- Job: keep spray and dust from passing between a robot base's iron bulkhead and the three steel panels screwed to it. The space behind drains downward.
- Datum: the base's centre line (x) and the floor (z), in mm.
- Panels, 5 thick, all from z 8 to 175: x −371 to −294, −292 to 22, and 24 to 371.
- Bulkhead openings, z 32 to 156, corners R12: x −278 to −2 and 48 to 345. Connector tails pass through them.
- M6 screws with locking patches at z 19 and 166, at x −332.5, −279, −135, 9, 37, 197.5 and 358.
- The bulkhead is painted and not machined. Panels come off for repairs.
- Release agent and oil mist are present.
- 400 a year.

The seal must follow a painted, unmachined casting under thin panels with screws up to 161 mm apart. Solid rubber would need more force than 5 mm sheet passes on between screws. I choose closed-cell nitrile sponge, 3 mm thick and squeezed to 2, which fills the unevenness at low load. Nitrile withstands the oil mist, in which EPDM sponge would swell. Nothing on the part stops the squeeze at 2, and screws tightened as usual would crush the sponge. Each is therefore turned just once after the panel touches the foam, which is 1 mm of M6 pitch, and its locking patch holds it there.

One piece serves all three panels. Each opening lies behind a single panel, with at least 14 mm of rim all round, so three separate gaskets would seal too. But one sheet also covers the iron behind the 2 mm gaps between panels, is a single part to cut and stock, and is held by the other panels when one comes off. The outline is 742 × 167 mm with R12 corners like the panels', and the two windows repeat the bulkhead's openings so that nothing hangs into the connectors' way.

Fourteen 7 mm holes clear the M6 screws. At the upper row 6.5 mm of foam remains between hole and window. Everything is a plain through cut, so a steel-rule die makes it in one stroke from sheet.

The model, in FreeCAD:

```python
"""Panel gasket, lying flat as cut: x is the brief's x, y is its z (height above the floor), and the thickness runs along z, from the bulkhead toward the panels."""

import FreeCAD as App
import Part
from FreeCAD import Vector


def box(u0, u1, v0, v1, r, thick):
    """A plate with corners of radius r."""
    plate = Part.makeBox(u1 - u0, v1 - v0, thick, Vector(u0, v0, 0))
    corners = [e for e in plate.Edges if e.BoundBox.ZLength > thick / 2]
    return plate.makeFillet(r, corners)


FOAM = 3  # gasket sheet: as cut
PANEL_WINDOWS = ((-278, -2, 32, 156, 12), (48, 345, 32, 156, 12))
PANELS = {"Blank": (-371, -294), "Customer": (-292, 22), "Connector": (24, 371)}
PANEL_Z = (8, 175)
PANEL_GASKET = (PANELS["Blank"][0], PANELS["Connector"][1], *PANEL_Z, 12)
PANEL_SCREWS = []
for name, (x0, x1) in PANELS.items():
    xs = [(x0 + x1) / 2] if name == "Blank" else (x0 + 13, (x0 + x1) / 2, x1 - 13)
    PANEL_SCREWS += [(x, z) for x in xs for z in (19, 166)]

hole = 7

sheet = box(*PANEL_GASKET, FOAM)
windows = [box(*window, FOAM) for window in PANEL_WINDOWS]
holes = [Part.makeCylinder(hole / 2, FOAM + 2, Vector(x, y, -1)) for x, y in PANEL_SCREWS]

result = sheet.cut(windows + holes)
Part.show(result)
```
